A piece is wanted that joins two cross axles at right angles, for the moving eyes of a toy dog. Three sit side by side on one cross axle in each eye: two hold upright rods, and the third holds the eye itself, pointing forward.

From the centre of the axle they share:
- that axle passes right through, and neighbours follow every 8 mm along it;
- the joined axle's end is 4.0 mm out, and its axis meets the shared axle's at a right angle;
- on the forward axle, the eye's hub begins 12.0 mm out;
- below, the rods' guide comes as close as 15.6 mm when the eye is down.

All axles are 4.7 mm over the tips, with 1.8 mm arms. None may turn in the piece, and it must go on in quarter turns. Children push them in and pull them out with 10 to 30 N. An eye weighs about 10 g, though a child may press on it with 20 N. Six for each toy makes 600,000 a year.

Quarter turns and no twisting point to a cross hole in both directions: one right through the eye of the piece, and one blind socket in its arm.

The socket is 7.9 mm deep, about as much as an axle finds in a full beam, so that a rod doesn't wobble. Its floor is 4.0 mm from the centre, which leaves 1.6 mm of plastic before the other hole. The arm therefore ends at 11.9 mm, 0.1 mm short of the eye's hub and 3.7 mm clear of the guide.

ABS suits the light load and keeps its size, so the grip stays even. Walls over the axles' tips are 1.3 mm in the eye and 1.2 mm in the arm. The eye is 7.8 mm wide, for 0.2 mm between neighbours.

It is injection moulded with one slide. The mould's two halves form the through hole, which flares slightly toward both mouths; the slide forms the socket. Small lands grip each axle, at the middle of the hole and at the bottom of the socket.

The model, in CadQuery:

```python
"""Elbow connector.

The shared axle's hole runs along z, with its middle at the origin. The arm points to +x: down in the toy for a rod, forward for the eye.
"""

import math

import cadquery as cq

PITCH = 8
PLAY = 0.2  # between neighbouring pieces, and of a shaft in its hole
DRAFT = 0.6
BEAM_W = 7.4
BEAM_T = PITCH - PLAY
HOLE_D = 4.9
AXLE_D = HOLE_D - PLAY
AXLE_ARM = 1.8
CROSS_PLAY = 0.06  # of an axle's flanks and tips in a cross hole
CROSS_ARM, CROSS_D = AXLE_ARM + CROSS_PLAY, AXLE_D + CROSS_PLAY
LAND_GRIP, LAND_L, LAND_W = 0.03, 1.2, 0.6  # four short, narrow lands grip an axle's tips: it slides under 10 to 30 N
SOCKET_LAND_L = 2.2  # in a blind socket, where the axle's point takes 0.7 of them
CROSS_STRAIGHT = 5.6  # the length of a cross hole that has no draft
TUBE_D, SOCKET = 7.2, 7.9


def cross(workplane, arm=CROSS_ARM, across=CROSS_D):
    """The section of the hole for a cross axle, or of the axle."""
    h, r = arm / 2, across / 2
    t = math.sqrt(r**2 - h**2)  # where a flank meets the round tip
    return (
        workplane.moveTo(t, -h)
        .threePointArc((r, 0), (t, h))
        .lineTo(h, h)
        .lineTo(h, t)
        .threePointArc((0, r), (-h, t))
        .lineTo(-h, h)
        .lineTo(-t, h)
        .threePointArc((-r, 0), (-t, -h))
        .lineTo(-h, -h)
        .lineTo(-h, -t)
        .threePointArc((0, -r), (h, -t))
        .lineTo(h, -h)
        .close()
    )


def lands(length, grip):
    """What stays in a cross hole to grip the axle: a low rib, its land, in each of its four tips."""
    bore = cq.Workplane("XY").cylinder(length, (AXLE_D - grip) / 2).rotate((0, 0, 0), (0, 0, 1), 45)
    return (
        cq.Workplane("XY")
        .box(PITCH, LAND_W, length)
        .union(cq.Workplane("XY").box(LAND_W, PITCH, length))
        .cut(bore)
    )


def cross_socket(grip=LAND_GRIP):
    """A blind cross hole, from its mouth on z = 0 inward; it grips on the lands at its bottom."""
    hole = cross(cq.Workplane("XY")).extrude(SOCKET)
    return hole.cut(lands(2 * SOCKET_LAND_L, grip).translate((0, 0, SOCKET)))


def flared_cross_hole(grip=LAND_GRIP):
    """A cross hole that the two halves of a mould form: it grips on the lands at its middle and has draft toward both mouths."""
    flare = PITCH / 2 * math.tan(math.radians(2 * DRAFT))
    mouth = cross(cq.Workplane("XY", origin=(0, 0, CROSS_STRAIGHT / 2))).workplane(offset=PITCH / 2)
    mouth = cross(mouth, CROSS_ARM + 2 * flare, CROSS_D + 2 * flare).loft()
    return (
        cross(cq.Workplane("XY"))
        .extrude(CROSS_STRAIGHT / 2, both=True)
        .union(mouth)
        .union(mouth.mirror("XY"))
        .cut(lands(LAND_L, grip))
    )


eye = flared_cross_hole()

reach = 1.5 * PITCH - PLAY / 2
ring = cq.Workplane("XY").circle(BEAM_W / 2).extrude(BEAM_T / 2, taper=DRAFT)
tube = cq.Workplane("YZ").transformed(rotate=(0, 0, 45)).circle(TUBE_D / 2).extrude(reach)
socket = cross_socket().rotate((0, 0, 0), (0, 1, 0), -90).translate((reach, 0, 0))

result = ring.union(ring.mirror("XY")).union(tube).cut(socket).cut(eye)
```
